A screw drive raises and lowers a carrier by a 45 mm ram. This part closes the drive's housing from below, keeps grit out round the ram, and ends the downward travel. Sizes are from the ram's axis and the housing's underside.

- Housing: 144 mm wide, its front 83 mm ahead of the axis. Four M6 threads lie 64 mm to either side, 75 mm ahead and 18 mm behind.
- A steel plate stands 40 mm behind the axis.
- Ram: 60 mm of travel. The carrier's own slides guide it.
- Wiper: a metal-cased ring, 45 x 55 x 7 mm.
- At the lowest position the nut's 58 mm flange lands level with the housing's underside. A switch normally stops it there; if that fails, the slip clutch allows 9 kN (25 N m / (12.75 mm x 0.22)).
- Free depth below the housing: 80 mm.
- Surroundings: abrasive grinding dust.
- Quantity: 40 a year.

One block of S235, milled and painted, does all three jobs. An 8 mm flange of 144 x 123 mm covers the housing's underside. Below it a body 64 mm wide ends 69 mm under the housing and holds the wiper at its lower end, where the grit arrives.

The bore is 46 mm, which leaves 0.5 mm round the ram. The carrier's slides already guide the ram, and a close bore would fight them.

The nut lands on the ring between 46 and 58 mm, 980 mm², so 9 kN press it with 9 N/mm². The ram stands nearer the rear screws, and that pair takes 9 x 75 / 93 = 7.3 kN. On the right, 3.6 kN bend the flange over 32 mm from screw to body. With about 54 mm of width working, that is some 200 N/mm². This is close to yield, but it occurs only when the switch has failed.

A sloped 12 mm rib stands at the back on the left.

CAD program (CadQuery, mm):

```python
"""Ram guide, drawn where it stands in the machine.

The ram's axis is at x = 0, y = -65, the housing's underside at z = 1652, and the front looks to -y.
"""

import cadquery as cq

SHIELD_Y = (-25, -13)
TRIM_Y = -65
TRIM_X = 72
TRIM_FRONT = -148
RAM_GUIDE_Z = 1583
TRIM_HOUSING_Z = 1652
RAM_WIPER = (45, 55, 7)
RAM_D = 45
CLEAR = {3: 3.4, 4: 4.5, 5: 5.5, 6: 6.6, 8: 9, 10: 11, 12: 13.5, 16: 17.5}

TRIM_CORNERS = [(x, y) for x in (8 - TRIM_X, TRIM_X - 8) for y in (TRIM_FRONT + 8, SHIELD_Y[0] - 22)]
GRIP = 8

flange, back, toe = TRIM_HOUSING_Z - GRIP, SHIELD_Y[0], 6 - TRIM_X

plate = (
    cq.Workplane("XY", origin=(0, 0, flange))
    .moveTo(0, (TRIM_FRONT + back) / 2)
    .rect(2 * TRIM_X, back - TRIM_FRONT)
    .pushPoints(TRIM_CORNERS)
    .circle(CLEAR[6] / 2)
    .extrude(GRIP)
)

housing = (
    cq.Workplane("XY", origin=(0, 0, RAM_GUIDE_Z))
    .polyline([
        (32, TRIM_Y - 34), (32, back), (toe, back),
        (toe, back - 12), (-32, back - 12), (-32, TRIM_Y - 34),
    ])
    .close()
    .extrude(flange - RAM_GUIDE_Z)
    .edges("|Z").edges("<Y").fillet(6)
    .edges(cq.selectors.NearestToPointSelector((-32, back - 12, (RAM_GUIDE_Z + flange) / 2)))
    .fillet(10.5)
)

# The slope under the toe
slope = (
    cq.Workplane("XZ", origin=(0, back, 0))
    .polyline([
        (-TRIM_X - 10, flange), (toe + 3, flange),
        (-32, RAM_GUIDE_Z), (-TRIM_X - 10, RAM_GUIDE_Z),
    ])
    .close()
    .extrude(back - TRIM_Y)
    .edges(cq.selectors.NearestToPointSelector((toe + 3, (TRIM_Y + back) / 2, flange)))
    .fillet(4.5)
)

# The ram's bore, with the wiper's seat at its lower end
bore = (
    cq.Workplane("XY", origin=(0, TRIM_Y, RAM_GUIDE_Z))
    .circle((RAM_D + 1) / 2)
    .extrude(TRIM_HOUSING_Z - RAM_GUIDE_Z)
)
seat = (
    cq.Workplane("XY", origin=(0, TRIM_Y, RAM_GUIDE_Z))
    .circle(RAM_WIPER[1] / 2)
    .extrude(RAM_WIPER[2])
)

result = plate.union(housing.cut(slope)).cut(bore).cut(seat)
```
